This plug shuts the drain of an oil tank, 600 of them a year; a fitter slackens it by three turns with a spanner and leaves it in place while the tank empties. Measured outward from the tank's face, its socket has an M20 x 1.5 thread from 0 to 22 mm, where the socket ends, and an 18.5 mm bore from 0 down to a flat seat at -10 mm, with a 10 mm inlet in the middle of that seat. A rubber disc, 15 mm across with a 5 mm hole and 2.5 mm thick, must travel with the plug and be squeezed to about 2 mm when it is shut, even if someone overtightens it; the oil stands at up to 0.4 bar, outdoors.

The oil has to pass the plug while its thread still holds, so the way out runs through the plug itself. A 15 mm nose leaves a ring of space in the 18.5 mm bore. From there a 5 mm cross hole leads into a 6 mm bore that opens at the head. After three turns, 4.5 mm, about 14 mm of thread is still engaged.

The rubber disc buttons over a 7 mm head on a 5 mm neck, so it lifts off the seat with the plug. The nose's face stands 2 mm from the seat when shut. The head, 30 mm across with two flats at 27, lands on the socket only 0.1 mm later, so a spanner can't crush the rubber.

Free-cutting steel suits a part that is nearly all turning, threading and drilling. It is turned from both ends, then the flats are milled and the cross hole drilled. Only the head is painted, since paint would foul the thread and the oil's way. That leaves the thread, the bore and the cross hole bare on the weather's side of the rubber disc, where rain could come in through an open bore and rust the plug fast in its socket. So the thread, nose, bore and cross hole are thinly greased before the plug goes in, and the 6 mm bore is closed at the head with a tapered rubber stopper, which the fitter pulls out before slackening the plug and puts back once it is shut.

CAD program (FreeCAD, mm):

```python
"""Drain plug. Slackened, it lets the oil round its nose, in by the cross hole and out through the middle."""

import math

import FreeCAD as App
import Part
from FreeCAD import Vector

drain_mouth = 22
plug_head_d = 30
plug_flats = 27
plug_top = 33
plug_bore = 6  # greased, and closed at the head with a rubber stopper against the rain
plug_head_z = drain_mouth + 0.1  # the head lands before a spanner can crush the rubber
drain_thread = 20
drain_pitch = 1.5
drain_floor = -10
plug_nose_d, plug_thread_z, plug_bore_floor, plug_cross_hole, plug_cross_z = 15, 3, -4.5, 5, -1.5
plug_neck_d, plug_button_d, plug_button_t = 5, 7, 2
seal_t, seal_fitted = 2.5, 2  # the rubber disc's thickness, free and squeezed


def outline(corners):
    """A closed outline through (r, z) corners; a third number rounds that corner (any but the last)."""
    points = [Vector(c[0], 0, c[1]) for c in corners]
    edges = []
    at = points[-1]
    for i, corner in enumerate(corners):
        point = points[i]
        if len(corner) == 3:
            radius = corner[2]
            back = (points[i - 1] - point).normalize()
            ahead = (points[i + 1] - point).normalize()
            half = back.getAngle(ahead) / 2
            start = point + back * (radius / math.tan(half))
            middle = point + (back + ahead).normalize() * (radius / math.sin(half) - radius)
            end = point + ahead * (radius / math.tan(half))
            edges.append(Part.LineSegment(at, start).toShape())
            edges.append(Part.Arc(start, middle, end).toShape())
            at = end
        else:
            edges.append(Part.LineSegment(at, point).toShape())
            at = point
    return Part.Face(Part.Wire(edges))


def relief_width(pitch):
    return round(4 * pitch) / 2


def outside_thread(d, pitch, tip, shoulder):
    """Corners (r, z) of a thread from its chamfered tip to the relief at its shoulder."""
    depth, way = round(0.75 * pitch, 1), math.copysign(1, shoulder - tip)
    relief = shoulder - way * relief_width(pitch)
    return [(d / 2 - depth, tip), (d / 2, tip + way * depth), (d / 2, relief), (d / 2 - depth, relief), (d / 2 - depth, shoulder)]


def drill_point(d):
    """How far the tip of a 118 degree drill leads its full diameter."""
    return d / 2 / math.tan(math.radians(59))


face, nose, head, bore = drain_floor + seal_fitted, plug_nose_d / 2, plug_head_d / 2, plug_bore / 2
neck, button, catch, tip = plug_neck_d / 2, plug_button_d / 2, face - seal_t, face - seal_t - plug_button_t
profile = outline([(0, tip), (neck, tip), (button, tip + 1.5), (button, catch), (neck, catch), (neck, face),
                   (nose, face, 0.5), (nose, plug_thread_z), *outside_thread(drain_thread, drain_pitch, plug_thread_z, plug_head_z),
                   (head, plug_head_z), (head, plug_top, 2), (bore, plug_top), (bore, plug_bore_floor), (0, plug_bore_floor - drill_point(plug_bore))])
plug = profile.revolve(Vector(0, 0, 0), Vector(0, 0, 1), 360)

cross_hole = Part.makeCylinder(plug_cross_hole / 2, plug_head_d, Vector(-head, 0, plug_cross_z), Vector(1, 0, 0))
plug = plug.cut(cross_hole)

for x in (-plug_flats / 2 - head, plug_flats / 2):
    plug = plug.cut(Part.makeBox(head, plug_head_d, plug_top - plug_head_z, Vector(x, -head, plug_head_z)))

result = plug
Part.show(result)
```
